Each valve switch box has two cams that a fitter can set by hand, and each cam needs a seat fixed to the shaft: 6,000 a year. Take the seat's back face as datum. The shaft is 9.95 mm thick, with a 2 mm spring pin, 18 mm long, across it at 2.3 mm. The cam's face lies at 7 mm. It has a pocket 2.5 mm deep with 60 inner teeth, 17.05 mm across the narrow points and 18.25 mm across the wide ones, and a 13 mm hub that reaches 2 mm past its face and has a 10.2 mm bore for the shaft. A spring presses the cam on with about 5 N, or 8.5 N while it's lifted off to be turned. The switch rollers load the cam only lightly.

The fine teeth and the small load point to a moulding; acetal keeps its shape and lets the cam slide on and off without sticking. The collar is 20 mm across and 7 mm high, so the pin's ends stay 0.9 mm inside its drafted side.

Sixty outer teeth, 16.8 mm at the root and 18 mm at the tip, stand 2.3 mm high on the front. They stop 0.2 mm short of the pocket's floor, so the cam rests on the collar's face, and they set it in steps of 6°.

A recess of 13.5 mm, sunk 2.3 mm below that face, clears the cam's hub, whose bore keeps the cam centred on the shaft. It leaves 1.4 mm of plastic over the pin's hole. The 10.1 mm bore has half a degree of draft, and the cross hole is made by a sliding pin in the mould.

CAD program (FreeCAD, mm):

```python
"""Spline collar."""

from math import cos, pi, radians, sin, tan
import FreeCAD as App
import Part
from FreeCAD import Vector

Z = Vector(0, 0, 1)
SHAFT_D = 10
COLLAR_D, COLLAR_H, SPLINE, SPLINE_L, COLLAR_PIN, COLLAR_PIN_Z = 20, 7, (60, 16.8, 18), 2.5, 2, 2.3  # teeth, root and tip
SWITCH_CAM_HUB_D, SWITCH_CAM_HUB_OUT = 13, 2  # the hub that guides a cam reaches into its collar


def post(d, length, draft, at=(0, 0, 0), along=Z):
    """A round boss or pocket, d at its root."""
    end_d = d - 2 * length * tan(radians(draft))
    return Part.makeCone(d / 2, end_d / 2, length, Vector(*at), along)


def spline_outline():
    count, root, tip = SPLINE
    return [
        Vector((tip, root)[k % 2] / 2 * cos(k * pi / count), (tip, root)[k % 2] / 2 * sin(k * pi / count), COLLAR_H)
        for k in range(2 * count)
    ]


outline = spline_outline()
spline = Part.Face(Part.makePolygon(outline + outline[:1])).extrude(Z * (SPLINE_L - 0.2))
pin_hole = Part.makeCylinder(COLLAR_PIN / 2, 2 * COLLAR_D, Vector(0, -COLLAR_D, COLLAR_PIN_Z), Vector(0, 1, 0))

result = (
    post(COLLAR_D, COLLAR_H, 1, (0, 0, COLLAR_H), -Z)
    .fuse(spline)
    .cut(post(SHAFT_D + 0.1, COLLAR_H, -0.5))
    .cut(post(SWITCH_CAM_HUB_D + 0.5, COLLAR_H, -1, (0, 0, COLLAR_H - SWITCH_CAM_HUB_OUT - 0.3)))
    .cut(pin_hole)
    .removeSplitter()
)
Part.show(result)
```
